- The grip by which guests roll back the lid of a buffet food warmer, often with one hand.
- It runs through two round posts, 19 mm across and 204 mm apart between centres. Their cross holes are 12.1 mm, and a set screw in each post presses on the bar.
- The bar's axis stands 35 mm off the lid.
- Worst load: a 100 N shove, anywhere between the posts.
- Exposed to steam, wet hands and daily detergent. It should look bright and have nothing sharp at its ends.
- One per product, 2,400 a year.

A plain round bar is enough here. The posts' holes call for 12 mm, and I take free-cutting stainless 303, turned at the ends and polished.

With the shove at mid-span, the bending stress is 100 x 204 / 4 / 170 = 30 MPa, so a solid bar has ample strength. It also leaves 35 - 6 = 29 mm for fingers between bar and lid.

The bar is 246 mm long. It passes each post's centre by 21 mm, so 11.5 mm shows outside the post. Each end is a shallow dome 3 mm high, which leaves no sharp rim. There are no flats or cross holes: the set screws grip the plain surface, and the bar can go in either way round.

CAD program (OpenSCAD, mm):

```openscad
// Lid bar.

$fn = 96;

BAR_D = 12;
BAR_DOME = 3;
BAR_OVERHANG = 21;
LID_POSTS = 204;

posts = LID_POSTS;

r = BAR_D / 2;
length = posts / 2 + BAR_OVERHANG;  // from the middle to the tip of a dome
dome_r = (r^2 + BAR_DOME^2) / (2 * BAR_DOME);
dome_angle = asin(r / dome_r);  // from the tip of a dome to its rim
dome_steps = 24;

// Half the outline of a dome, from its tip on the axis to its rim
dome = [
    for (i = [0 : dome_steps])
        let (a = dome_angle * i / dome_steps)
        [dome_r * sin(a), length - dome_r + dome_r * cos(a)]
];

// A round bar that ends in a spherical dome on both sides
rotate_extrude()
    polygon(concat(
        [for (p = dome) [p.x, -p.y]],
        [for (i = [dome_steps : -1 : 0]) dome[i]]
    ));
```
